One side of a robot's upper arm turns on a gear; the other needs a hollow pivot, which is this part. All distances run outward from the floor of a round recess in the aluminium arm.

- Arm: recess Ø88.5, 3 mm deep, with a Ø74 bore at its centre and eight M3 threads on Ø81.
- Shoulder: a fixed ear with a Ø90 bore from 5 to 21 mm. The pivot must enter through it.
- Bearing: 70 x 90 x 10 mm. It must stay on the pivot, and its outer ring slides in the ear, because the gear alone sets the arm's sideways position.
- Cables and motor plugs pass through the middle; their plastic liner needs a 64 mm bore.

Swing is ±120°. The worst load is about 4 kN radial, when the waist hits its stop. Indoors, dry. Build rate: 1,500 arms a year.

Between a 64 mm bore and a 70 mm bearing only 3 mm of wall remains, and 2.1 mm under a retaining groove. That calls for steel: C45, turned, drilled and blackened.

A 2.5 mm spigot centres the pivot in the arm and takes the radial load. The 88 mm flange just passes the ear's 90 mm bore. Eight M3 screws hold it; 4 kN acting 12 mm out loads each by about 300 N. Their heads end at 6 mm, 1 mm short of the bearing.

The bearing sits from 7 to 17 mm, between a 73 mm collar and a snap ring in a groove of 68.2 x 2.2 mm. A 1.8 mm land backs the ring. The journal is 70.02 mm, so the inner ring is pressed on and turns with the arm, while the outer ring is free to slide.

The part in CadQuery (millimetres):

```python
"""J2 trunnion."""

import cadquery as cq

CLEARANCE = 3.4  # M3
PILOT_PLAY = 0.03
LEAD_IN = 0.5
BEARING_BORE, BEARING_WIDTH = 70, 10
BEARING_GRIP = 0.02  # the interference of the ring that turns
SNAP_GROOVE = (68.2, 2.2)
SNAP_LAND = 1.8
EAR_SEAT = 70
J2_CABLE_WAY = 74
SEAT = 49
FLANGE_D, FLANGE_T = 88, 3
BORE = 64
SCREW_PCD, SCREW_COUNT = 81, 8
J2_SPIGOT, J2_BEARING_FACE = 2.5, EAR_SEAT - SNAP_LAND - SNAP_GROOVE[1]


def arm_trunnion():
    """At J2 the pivot turns with the arm. Its bearing sits between the collar and a snap ring, and floats in the ear."""
    tip, pilot = EAR_SEAT - SEAT, J2_CABLE_WAY - PILOT_PLAY
    collar, journal = BEARING_BORE + 3, BEARING_BORE + BEARING_GRIP
    face, land, groove = J2_BEARING_FACE - SEAT, tip - SNAP_LAND, SNAP_GROOVE[0]
    section = [
        (pilot / 2 - LEAD_IN, -J2_SPIGOT),
        (pilot / 2, -J2_SPIGOT + LEAD_IN),
        (pilot / 2, 0),
        (FLANGE_D / 2, 0),
        (FLANGE_D / 2, FLANGE_T - LEAD_IN),
        (FLANGE_D / 2 - LEAD_IN, FLANGE_T),
        (collar / 2, FLANGE_T),
        (collar / 2, face - BEARING_WIDTH),
        (journal / 2, face - BEARING_WIDTH),
        (journal / 2, face),
        (groove / 2, face),
        (groove / 2, land),
        (journal / 2, land),
        (journal / 2, tip - LEAD_IN),
        (journal / 2 - LEAD_IN, tip),
        (BORE / 2, tip),
        (BORE / 2, -J2_SPIGOT + LEAD_IN),
        (BORE / 2 + LEAD_IN, -J2_SPIGOT),
    ]
    body = cq.Workplane("XZ").polyline(section).close().revolve(360, (0, 0), (0, 1))

    # flange screws
    screws = (
        cq.Workplane("XY")
        .polarArray(SCREW_PCD / 2, 22.5, 360, SCREW_COUNT)
        .circle(CLEARANCE / 2)
        .extrude(FLANGE_T + 0.5)
    )
    return body.cut(screws)


result = arm_trunnion()
```
